- Carries the tray frame of a serving robot and roofs the electronics below against spilled soup.
- Datum: centre of the underside; y rearward, z up; mm.
- Stands on six posts, M6: (±100, −126), (±186, 100), (±96, 200).
- Carries four posts, M6: (±150, −90), (±150, 110).
- Two frame feet on top, M5: (±62, −144), (±62, −92); (±62, 114), (±62, 166). Each brings 250 N down and up to 127 N m about x. The rear foot's uprights stand on the deck as far back as (±83, 230).
- Camera on top, M3: (±30, −217).
- Drum shells, inside radius 251, screwed along y at z 24.2: (±212, −116), (±234, 62).
- One bundle of leads, some with plugs, must rise near the middle. Open circuit boards lie below at x 125 to 191, y −97 to −35 on both sides, and everywhere behind y 5.
- Yearly need: 2,000.

Two demands set this part: stiffness under the feet and as few openings as possible. It is a 4.76 mm sheet of 5052-H32, laser cut to a radius of 236, and extended to y 231 under the rear uprights, whose outer corners lie beyond that radius.

The feet's moment reaches the deck as pull and push at their screws. The nearest post stands 42 and 51 mm from the front foot's screws, so the sheet bends over short levers there. At the rear foot it stands 48 mm from the screws at y 166, but 92 mm from those at y 114, so the sheet gives most at those.

All leads share one window of 104 × 36, centred at y −50. It ends at y −32 and x ±52, so a drop that falls through it misses the open boards. Soup that runs along a lead can still reach them, so each lead must sag between y −32 and y 5, and shed its drops there, before it goes on to its board. Every other hole is filled by a screw.

Four ears, 16 mm wide, bend up with a 6 mm inside radius to hold the shells. The rear pair is thick enough to tap M4 directly. The front pair has 3.9 mm holes for tapping screws into the shell.

CAD program (build123d, mm):

```python
"""Upper deck."""

from math import cos, radians, sin, sqrt
from build123d import *

R = 254  # drum, shoulder, column and spine all lie on this cylinder
WALL = 3
CUP_HOLE = 3.9
CLEAR = {2.5: 2.9, 3: 3.4, 4: 4.5, 5: 5.5, 6: 6.6}  # ISO 273 medium
DRUM_LOW_EAR, DRUM_HIGH_EAR = 194, 338
DRUM_FRONT_EARS = [(x, 116, z) for z in (DRUM_LOW_EAR, DRUM_HIGH_EAR) for x in (-212, 212)]  # a driver reaches them from behind, between the rear ears
DRUM_REAR_EARS = [(s * x, y, z) for x, y, z in ((180, 158, DRUM_LOW_EAR), (234, 62, DRUM_LOW_EAR), (234, 62, DRUM_HIGH_EAR)) for s in (-1, 1)]
COLUMN_BACK = 165
SPINE_FACE = 187
CASTOR_H = 83
PLATE_T = 4.76
EAR_W = 16
DECK_T = 4.76
DECK_R = 236
POST_LEN = 226
POSTS = [(s * x, y) for x, y in ((100, -126), (186, 100), (96, 200)) for s in (-1, 1)]  # the battery slides out between the last two
TOP_POSTS = [(x, y) for x in (-150, 150) for y in (-90, 110)]
UPRIGHT = (40, 20)
UPRIGHT_HOLE_X = 73
FOOT_HOLES = [(x, y) for x in (-62, 62) for y in (24, 76)]
UPPER_WAY, UPPER_WAY_AT = (104, 36, 14), (0, -50)  # the only opening in the roof over the electrics, clear of the boards
CAMERA = (84, 34, 20)
LENS_LEN = 14
CAMERA_HOLE_X = 30
CAMERA_HOLE_Y = 12
PLATE_TOP = CASTOR_H + PLATE_T
DECK_Z = PLATE_TOP + POST_LEN
DECK_TOP = DECK_Z + DECK_T
LOW_CAMERA_Y = -R + LENS_LEN + CAMERA[1] + 1  # its back
UPRIGHT_OUT = UPRIGHT_HOLE_X + UPRIGHT[1] / 2
COLUMN_Y, SPINE_Y = -COLUMN_BACK - WALL, SPINE_FACE + WALL  # the uprights' inner faces
FAR = 1400


def span(x=(-FAR, FAR), y=(-FAR, FAR), z=(-FAR, FAR)):
    """A block between limits; an axis that is left out has none."""
    return Solid.make_box(x[1] - x[0], y[1] - y[0], z[1] - z[0], Plane((x[0], y[0], z[0])))


def front(distance, x=0, z=0):
    """An upright plane that faces forward, so far ahead of the robot's axis."""
    return Plane((x, -distance, z), x_dir=(1, 0, 0), z_dir=(0, -1, 0))


def flange(at, outward, width, t, r, height, angle=90, down=False):
    """A bend and its leg. at: the middle of the sheet's edge, on its underside; outward: degrees about z; height: of the leg's flat."""
    plane = Plane(at, x_dir=(cos(radians(outward)), sin(radians(outward)), 0), z_dir=(sin(radians(outward)), -cos(radians(outward)), 0))
    way, a = -1 if down else 1, radians(angle)
    centre = Vector(0, -r if down else t + r)
    on = lambda radius, turn: centre + Vector(sin(turn), -way * cos(turn)) * radius
    leg = Vector(cos(a), way * sin(a)) * height
    with BuildPart() as part:
        with BuildSketch(plane):
            with BuildLine():
                for radius in (r, r + t):
                    ThreePointArc(on(radius, 0), on(radius, a / 2), on(radius, a))
                Line(on(r, 0), on(r + t, 0))
                Polyline(on(r, a), on(r, a) + leg, on(r + t, a) + leg, on(r + t, a))
            make_face()
        extrude(amount=width / 2, both=True)
    return part.part


def bore(plane, d, depth):
    """A hole from the plane against its normal."""
    return Solid.make_cylinder(d / 2, depth, plane.offset(-depth))


def with_ears(deck, t, r, level, front_ears, rear_ears, ear_holes, radius=DECK_R):
    """The deck, notched, with ears bent up or down to the shells; ear_holes: their diameter in front and behind."""
    with BuildPart() as part:
        add(deck)
        for turn, ears, d in zip((Rot(0, 0, 0), Rot(0, 0, 180)), (front_ears, rear_ears), ear_holes):
            for x, y, z in ears:
                start, up = y - t - r, z - level
                root = min(start - 3, sqrt(max(radius**2 - (abs(x) + EAR_W / 2) ** 2, 0)))
                add(turn * span((x - EAR_W / 2 - t, x + EAR_W / 2 + t), (-FAR, -start + 2)), mode=Mode.SUBTRACT)
                ear = span((x - EAR_W / 2, x + EAR_W / 2), (-start, -root), (0, t)) + flange((x, -start, 0), -90, EAR_W, t, r, (up - t - r if up > 0 else -up - r) + 8,
                    down=up < 0)
                add(turn * (ear - bore(front(y, x, up), d, t)))
    return part.part


def holes(places, d):
    """Round holes in the sketch that is being drawn."""
    with BuildSketch() as sketch:
        with Locations(*places):
            Circle(d / 2)
    return sketch.sketch


def on_deck(place, points):
    return [tuple((place * Pos(x, y)).position)[:2] for x, y in points]


FEET = [Pos(0, COLUMN_Y, DECK_TOP), Pos(0, SPINE_Y, DECK_TOP) * Rot(0, 0, 180)]
FOOT_SCREWS = [p for foot in FEET for p in on_deck(foot, FOOT_HOLES)]
CAMERA_SCREWS = [(x, LOW_CAMERA_Y - CAMERA_HOLE_Y) for x in (-CAMERA_HOLE_X, CAMERA_HOLE_X)]

with BuildPart() as part:
    with BuildSketch():
        Circle(DECK_R)
        with Locations((0, SPINE_Y + 10)):
            RectangleRounded(2 * UPRIGHT_OUT + 8, 62, 4)
        with Locations(UPPER_WAY_AT):
            RectangleRounded(*UPPER_WAY, mode=Mode.SUBTRACT)
        add(holes(POSTS + TOP_POSTS, CLEAR[6]), mode=Mode.SUBTRACT)
        add(holes(FOOT_SCREWS, CLEAR[5]), mode=Mode.SUBTRACT)
        add(holes(CAMERA_SCREWS, CLEAR[3]), mode=Mode.SUBTRACT)
    extrude(amount=DECK_T)

result = with_ears(part.part, DECK_T, 6, DECK_Z, DRUM_FRONT_EARS[2:], DRUM_REAR_EARS[4:], (CUP_HOLE, 4))
```
